Each upright of a gantry router carries a belt reducer whose large pulley hangs below it in a sheet-metal box. This part closes the box toward the bed and holds it up. 400 a year, alike for left and right.

Datum: the pulley's axis, and the upright's outer web face.
- The upright has two M5 threads, 50 mm before and behind the axis and 23 mm above it. The web ends 5 mm above the axis, and an arch of 35 mm radius round the axis clears the boss.
- A bearing boss 56 mm across passes through on the axis, and can be set 3 mm up or down.
- The pulley with its belt is 146 mm across. Its rim starts 37 mm from the web face.
- The box's floor lies 76 mm below the axis. Its two M5 screws come from below, 20 mm from the web face and 55 mm before and behind the axis.
- On one side the box also carries a cable chain: allow 100 N, 83 mm from the web face and 165 mm behind the axis.
- Chips and vibration.

One plate must close an opening and also offer a ledge for the box's screws, so I bend an L from 4 mm S235. A flat guard with a separate bracket would add a joint to a part that vibrates.

- **Width, 148 mm:** just covers the 146 mm pulley and belt.
- **Opening, 70 mm:** leaves 7 mm round the boss, and still 4 mm when the mesh is set to its limit.
- **Foot:** reaches 30 mm from the web face, which is 7 mm short of the pulley's rim. Its underside is the seat of the box's floor.
- **Thickness:** beside the opening 78 mm of width remains. The chain's 100 N at about 81 mm from the plate's middle gives 8,100 ÷ (78 × 4²/6) = 39 MPa if both sides share it evenly. But the chain hangs 110 mm behind the rear screw of the floor, and the two screws are 110 mm apart, so the rear one carries 200 N and the front one is lifted with 100 N. At worst the rear side, 39 mm wide, bends under all of the 200 N: 16,200 ÷ (39 × 4²/6) = 156 MPa, two thirds of S235's yield. Four millimetres also hold an M5 thread, so the box comes off from below without loose nuts.

The holes are symmetrical front to back, so one part serves both uprights. It is laser-cut, bent, tapped, tumbled and painted.

CAD program (build123d, mm):

```python
"""Guard plate. Closes a pulley box toward the bed, and carries it on its foot.

x runs outward from the upright's inner face, 12 mm inside the web's outer face; y runs to the rear from the axis
that pulley and pinion share; z runs up from a level 85 mm above that axis.
"""

import math
from collections import namedtuple
from build123d import *

PITCH = {4: 0.7, 5: 0.8, 6: 1.0, 8: 1.25, 10: 1.5, 16: 2.0}
CLEARANCE = {4: 4.5, 5: 5.5, 6: 6.6, 8: 9.0, 10: 11.0}
COUNTERBORE, COUNTERSINK = {5: 10, 6: 11, 8: 14}, {4: 9}
GUIDE_H = 30
MODULE = 1.25
PINION_TEETH = 23
RACK = 22
RACK_PITCH = 25 / 6
PINION_R = PINION_TEETH * RACK_PITCH / (2 * math.pi)
MESH = RACK - MODULE + PINION_R  # from the rack's back to the pinion's axis
LEDGE_T = 19
LEDGE_TOP = 470
Y_PINION_Z = LEDGE_TOP - LEDGE_T - MESH
UPRIGHT_Z = LEDGE_TOP + GUIDE_H
BOX_FLOOR = -161
GUARD_W, GUARD_T, GUARD_TOP, GUARD_SCREW = 148, 4, -46, (50, -62)
GUARD_FOOT, GUARD_FOOT_SCREW = 42, (32, 55)
WEB_T = 12
ARCH_R = 35
LEFT = (-1, 0, 0)
UP = (0, 0, 1)
BOTH = (-1, 1)
ON_TOP = (Align.CENTER, Align.CENTER, Align.MAX)
Holes = namedtuple("Holes", "kind at way d depth through pitch sink", defaults=(True, 0, 0))


def plain(at, way, d, depth):
    return Holes("plain", at, way, d, depth)


def bolted(at, way, size, depth, sink=0):
    """Clearance holes for a screw size, counterbored by sink."""
    return Holes("bolted", at, way, size, depth, sink=sink)


def tapped(at, way, size, depth, through=True, pitch=0):
    return Holes("tapped", at, way, size, depth, through, pitch or PITCH[size])


def steps_of(holes):
    """Diameter and depth of each step of a hole; a blind hole is drilled deeper than it is tapped or reamed."""
    if holes.kind == "reamed" and not holes.through:
        return [(holes.d, holes.depth), (holes.d - 0.2, holes.depth + 1)]
    if holes.kind in ("bolted", "countersunk"):
        return [(CLEARANCE[holes.d], holes.depth)] + ([(COUNTERBORE[holes.d], holes.sink)] if holes.sink else [])
    return [(holes.d, holes.depth)] + ([] if holes.through else [(holes.d - holes.pitch, holes.depth + 3 * holes.pitch)])


def mouths(holes):
    return [Plane(point, z_dir=-Vector(holes.way)).location for point in holes.at]


def drill(*patterns):
    for holes in patterns:
        with Locations(*mouths(holes)):
            for d, depth in steps_of(holes):
                Cylinder(d / 2, depth, align=ON_TOP, mode=Mode.SUBTRACT)
            if holes.kind == "countersunk":
                CounterSinkHole(CLEARANCE[holes.d] / 2, COUNTERSINK[holes.d] / 2, holes.depth, 90)


def outline(corners, radii=None, plane=Plane.XY):
    """A polygon; radii maps the number of a corner to its radius."""
    with BuildSketch(plane) as sketch:
        Polygon(*corners, align=None)
        for k, radius in (radii or {}).items():
            fillet(sketch.vertices().sort_by_distance((*corners[k], 0))[0], radius)
    return sketch.sketch


PINION_UP = Y_PINION_Z - UPRIGHT_Z
GUARD_THREADS = tapped([(WEB_T, side * GUARD_SCREW[0], GUARD_SCREW[1]) for side in BOTH], LEFT, 5, WEB_T)
GUARD_SCREWS = bolted([(WEB_T + GUARD_T, y, z) for _, y, z in GUARD_THREADS.at], LEFT, 5, GUARD_T)
GUARD_FOOT_THREADS = tapped([(GUARD_FOOT_SCREW[0], side * GUARD_FOOT_SCREW[1], BOX_FLOOR) for side in BOTH], UP, 5, GUARD_T)

face, foot = WEB_T + GUARD_T, BOX_FLOOR + GUARD_T
corners = [(WEB_T, GUARD_TOP), (WEB_T, BOX_FLOOR), (GUARD_FOOT, BOX_FLOOR), (GUARD_FOOT, foot), (face, foot), (face, GUARD_TOP)]
with BuildPart() as part:
    extrude(outline(corners, {1: 2 * GUARD_T, 4: GUARD_T}, Plane.XZ), amount=GUARD_W / 2, both=True)
    drill(plain([(face, 0, PINION_UP)], LEFT, 2 * ARCH_R, GUARD_T), GUARD_SCREWS, GUARD_FOOT_THREADS)

result = part.part
```
